Two carbon-fibre tubes carry drive from motors to a robot's wrist, and each needs an end fitting at both ends. One design should serve all four places: 1,200 a year.

The tube is 25 outside and 21 inside, and the fitting is bonded to it. The mating shafts have involute teeth, module 0.8, 18 teeth, 20° pressure angle, 16 mm over the tips and 12.4 at the root. Each tooth is 1.23 thick on the 14.4 pitch circle. From the fitting's outer end face, the motor's teeth reach 16 mm in. At the wrist end a plain 12 mm neck takes the first 10 mm, then come 20 mm of teeth. A coil spring, 20 outside and 17 inside, pushes on the motor-end face and keeps the shaft against the wrist.

Peak torque is 24 Nm, at up to 6,900 rpm. The shafts must slide in and out by hand for repairs.

Both ends can share one part if the toothed hole suits the deeper engagement. The wrist end needs 10 + 20 = 30 mm, so the body is 36 long.

It is turned from 42CrMo4 bar. It is bored 12.7, which clears the 12 mm neck, and the teeth are broached right through so the tool has a free exit. The broach also opens the bore between the tooth gaps to 12.85. With tooth gaps 16.3 across, the spring still finds a full ring of steel to push on.

A spigot, 20.8 in diameter and 20 long, enters the tube and leaves 0.1 mm all round for adhesive. The bond carries 24,000 / (2π × 10.4² × 20) = 1.8 N/mm² at peak, low for epoxy. Outside the broached teeth the spigot keeps a wall of 2.2 mm.

The body is 26 in diameter, so the tube's whole 2 mm wall butts against its shoulder and sets the length of the bonded shaft.

The tooth gaps have 20° involute flanks, radial below the 13.5 base circle. With two straights for each flank, they would cut into the shafts' involute teeth by up to 0.035 mm a side, near 13.7 diameter, and the sleeve wouldn't slide on. The gaps are 1.29 wide on the 14.4 pitch circle, which leaves (1.29 - 1.23) / 2 = 0.03 mm of play a side. The model follows each involute in twelve short steps, within 0.003 mm; the broach is ground to the involute itself.

The model, in build123d:

```python
"""Shaft sleeve."""

import math
from typing import NamedTuple
from build123d import *

def polar(radius, angle):
    return radius * math.cos(math.radians(angle)), radius * math.sin(math.radians(angle))


class Gear(NamedTuple):
    module: float
    teeth: int
    backlash: float  # taken off each tooth

    tip = property(lambda g: g.module * (g.teeth / 2 + 1))
    root = property(lambda g: g.module * (g.teeth / 2 - 1.25))


LEAD = 0.5
WRIST_SPLINE = Gear(0.8, 18, 0.03)
SLEEVE = 26
SLEEVE_LENGTH = 36
SLEEVE_SPIGOT = 20
SHAFT_TUBE = (25, 2)


def stepped(start, *steps, lead=LEAD):
    """A line of diameters from a height on, each (diameter, up to), chamfered at both ends; a negative lead suits a bore."""
    points = []
    for d, end in steps:
        points += [(d / 2, start), (d / 2, end)]
        start = end
    (r0, z0), (r1, z1) = points[0], points[-1]
    return [(r0 - lead, z0), (r0, z0 + abs(lead)), *points[1:-1], (r1, z1 - abs(lead)), (r1 - lead, z1)] if lead else points


def hollow(start, outside, inside, lead=LEAD):
    return stepped(start, *outside, lead=lead) + stepped(start, *inside, lead=-LEAD)[::-1]


def socket_bore(gear):
    return round(2 * gear.root + 0.4 * gear.module, 1)


SLEEVE_SECTION = hollow(0, [(SLEEVE, SLEEVE_LENGTH), (SHAFT_TUBE[0] - 2 * SHAFT_TUBE[1] - 0.2, SLEEVE_LENGTH + SLEEVE_SPIGOT)],
                        [(socket_bore(WRIST_SPLINE), SLEEVE_LENGTH + SLEEVE_SPIGOT)])


def outline(points):
    """A sketch through corners (x, y), or (x, y, radius) where the corner is rounded."""
    with BuildSketch() as sketch:
        Polygon(*[p[:2] for p in points], align=None)
        for x, y, *radius in points:
            if radius:
                fillet(sketch.vertices().sort_by_distance((x, y, 0))[0], radius[0])
    return sketch.sketch


def turn(profile, on=Plane.XY, mode=Mode.ADD):
    """Revolves a half section of (radius, height) about the plane's normal."""
    return revolve(Plane(on.origin, on.x_dir, -on.y_dir) * outline(profile), Axis(on.origin, on.z_dir), mode=mode)


def pad(sketch, z0, z1, on=Plane.XY, mode=Mode.ADD, taper=0):
    """Extrudes a sketch from one height over the plane to another."""
    return extrude(on.offset(z0) * sketch, z1 - z0, taper=taper, mode=mode)


def flank(gear, tip=0):
    """Radii from root to tip, each with half the tooth's angle there."""
    pitch, pressure = gear.module * gear.teeth / 2, math.radians(20)
    base = pitch * math.cos(pressure)
    start = max(base, gear.root)
    half = (math.pi * gear.module / 2 - gear.backlash) / 2 / pitch + math.tan(pressure) - pressure
    radii = [start + (gear.tip + tip - start) * k / 12 for k in range(13)]  # steps between them stay within 0.003 of the involute
    points = [(r, math.degrees(half - math.tan(a := math.acos(base / r)) + a)) for r in radii]
    return [(gear.root, points[0][1])] * (start > gear.root) + points


def spline_socket(gear):
    """The corners of the broached hole for a toothed shaft end, along its involute flanks; below the base circle these are radial."""
    points = flank(gear._replace(backlash=-0.03), 0.2 * gear.module)
    points = [(gear.root + 0.3 * gear.module, points[0][1])] + points[1:]
    return [polar(r, k * 360 / gear.teeth + way * a) for k in range(gear.teeth) for way in (-1, 1) for r, a in points[::-way]]


section = SLEEVE_SECTION

with BuildPart() as piece:
    turn(section)
    pad(outline(spline_socket(WRIST_SPLINE)), 0, max(z for _, z in section), mode=Mode.SUBTRACT)

result = piece.part
```
